The rear half of a robot's tower cover, seen by the public and wiped with disinfectant. Origin on the tower's axis at the cover's lower edge; z up; mm.

- Outside radius 180. The front half meets it on the axis plane with a 0.4 seam.
- Flat side panels, outer faces at x ±124, start at z 129. Below, they curve outward at R 47 to a ledge at z 82. A half-round crown, R 125.5 about z 665, closes the top; its edge ends 0.6 short of this wall's inside. The cover's edge should stand slightly proud of them.
- Bonded rails run inside both edges, z 153 to 641.
- A shelf edge, R 173, lies at z 648 to 653.
- Stop button and light for 22.5 holes: x 0, z 696 and 746. The button takes 50 N.
- Sensors, 7 across: x ±85.5, z 747.
- Warm air from a 57 mm fan passes the lamps' ballasts, z 114 to 148, and leaves through this cover.
- UV-C lamps, 254 nm, shine out through the side panels.
- 300 a year.

At 300 a year a shell nearly 800 mm high suits thermoforming, with the outline and openings routed afterwards. ABS stands up to knocks and wiping; the sheet must be UV-stabilised, as the lamps' light, which falls straight on the shoulders' edges and comes back from the room on the rest, makes plain ABS yellow and brittle. The wall is 5 mm.

Seen from behind, the half drum is cut to an arch: 252 mm wide with a round top of R 126, and hollow shoulders of R 45. Its edge so stands 2 mm proud of the side panels. The arch's outer edges are rounded 4 mm.

The button sits above the rails, where the wall is least supported. A press can move the wall's top edge only 0.6 mm before it rests on the crown, and the shelf stops the wall after 2 mm. Reckoned from the shelf alone, without the crown's help, the lever is 43 mm: 50 × 43 over a strip 100 mm wide and 5 thick gives 5 MPa.

Six slots of 90 × 4 mm, from z 56 to 116, let the air out. Together they open 2,140 mm², 84% of the fan's opening, and are too narrow for a finger. But they lie below the ballasts, and the fan blows up from the base, so its air can leave before it reaches them. The slots must move up 30 mm, to z 86 to 146 (`vent_z` 530), where the upper three are level with the ballasts.

The part in build123d (millimetres):

```python
"""Tower rear."""

import functools
from build123d import *

tower_z0 = 444
tower_r = 180
tower_wall = 5
tower_edge_r = 4
arch_r, arch_z = 126, 1109
shoulder_z, shoulder_r = 528, 45
seam_gap = 0.4  # between front and rear shell
eye_d, eye_x, eye_z = 7, 85.5, 1191
button_hole, stop_z, light_z = 22.5, 1140, 1190  # on the rear shell
vent_l, vent_w, vent_z, vent_pitch, vent_count = 90, 4, 500, 12, 6  # on the rear shell


def grid(dx, dy, x=0, y=0):
    """The corners of a rectangle, or a pair of points if one side is 0."""
    return sorted({(x + i * dx / 2, y + j * dy / 2) for i in (-1, 1) for j in (-1, 1)})


ABOVE = (Align.CENTER, Align.CENTER, Align.MIN)


def holes(*patterns, plane=Plane.XY):
    """A sketch of round holes; each pattern is a diameter and its points."""
    with BuildSketch(plane) as sketch:
        for d, points in patterns:
            with Locations(*points):
                Circle(d / 2)
    return sketch.sketch


face_on = Plane.XZ.shift_origin((0, 0, -tower_z0))  # sketches on it take heights above the floor
eyes = grid(2 * eye_x, 0, y=eye_z)
vents = [(0, vent_z + k * vent_pitch) for k in range(vent_count)]


def arch():
    """The tower seen from the front: drum, hollow shoulders, straight sides and a round top."""
    out = tower_r + 10
    with BuildSketch(face_on) as sketch:
        with BuildLine():
            Polyline((0, tower_z0), (out, tower_z0), (out, shoulder_z), (arch_r + shoulder_r, shoulder_z))
            RadiusArc((arch_r + shoulder_r, shoulder_z), (arch_r, shoulder_z + shoulder_r), shoulder_r)
            Line((arch_r, shoulder_z + shoulder_r), (arch_r, arch_z))
            mirror(about=Plane.YZ)
            ThreePointArc((arch_r, arch_z), (0, arch_z + arch_r), (-arch_r, arch_z))
        make_face()
    return sketch.sketch


@functools.cache
def tower_half():
    with BuildPart() as half:
        Cylinder(tower_r, arch_z + tower_r, align=ABOVE)
        split(bisect_by=Plane.XZ.offset(seam_gap / 2))
        extrude(arch(), 2 * tower_r, both=True, mode=Mode.INTERSECT)
        drum = half.faces().filter_by(GeomType.CYLINDER).sort_by(SortBy.AREA)[-1]
        fillet(drum.edges().filter_by_position(Axis.Z, shoulder_z - tower_z0 - 1, arch_z + tower_r), tower_edge_r)
        Cylinder(tower_r - tower_wall, arch_z + tower_r, align=ABOVE, mode=Mode.SUBTRACT)
    return half.part


with BuildPart() as part:
    add(tower_half())
    extrude(holes((button_hole, [(0, stop_z), (0, light_z)]), (eye_d, eyes), plane=face_on), 2 * tower_r, mode=Mode.SUBTRACT)
    with BuildSketch(face_on):
        with Locations(*vents):
            SlotOverall(vent_l, vent_w)
    extrude(amount=2 * tower_r, mode=Mode.SUBTRACT)

result = part.part
```
